An air heater has six wire coils in a ceramic core, connected in series. This part joins one coil to the next over the core's end face. Five per heater, 5,000 a year.

- Neighbouring coils lie 15 mm apart, in holes through the core. Each is 10.4 mm outside, wound from 0.7 mm FeCrAl wire at a pitch of 1.4 mm, and ends 2.65 mm below the face.
- Current 6.7 A at mains voltage; the surroundings reach about 600 °C in moving air.
- It must stay joined to both coils for good, and must not block their air.
- At the rear face a ceramic flange of Ø22 stands in the middle of the core; the coils' centres lie on a Ø30 circle.

The joint sits in the hot air, so the link is made of the coils' own alloy: it resists scaling and welds to them without trouble. Wire of 1.2 mm has about three times the section of the coil's 0.7, so each millimetre of link makes only a third of the heat.

It is a plain staple. Each leg lies against the inside of its coil, on the side facing the neighbour, which puts the legs 7.2 mm apart and leaves most of the hole open to the air. The legs are 7 mm long. With the bridge's centre 1.2 mm above the face, they overlap the coil by about 3 mm, or two turns, for the weld.

The bends have an inner radius of 1.2 mm, one wire thickness, which this rather brittle alloy should take. At the rear the bridge passes the flange with more than 1 mm to spare.

The model, in CadQuery:

```python
"""Coil link. Joins two neighbouring coils.

The origin lies where the first leg's axis meets the bridge's centre line, 1.2 mm above the core's face; the legs point down, into the core.
"""

import cadquery as cq

COIL_CIRCLE = 30
COIL_D = 10.4
COIL_WIRE = 0.7
LINK_WIRE = 1.2
LINK_LEG = 7
LINK_RADIUS = 1.8
LEG_OFFSET = COIL_D / 2 - COIL_WIRE - LINK_WIRE / 2  # a link's leg lies against the inside of its coil
LINK = (COIL_CIRCLE / 2 - 2 * LEG_OFFSET, LINK_LEG)  # span and far leg


def staple(span, far_leg):
    path = (
        cq.Workplane("XZ")
        .moveTo(0, -LINK_LEG)
        .lineTo(0, -LINK_RADIUS)
        .tangentArcPoint((LINK_RADIUS, 0), relative=False)
        .lineTo(span - LINK_RADIUS, 0)
        .tangentArcPoint((span, -LINK_RADIUS), relative=False)
        .lineTo(span, -far_leg)
        .wire()
    )
    return cq.Workplane("XY", origin=(0, 0, -LINK_LEG)).circle(LINK_WIRE / 2).sweep(path)


result = staple(*LINK)
```
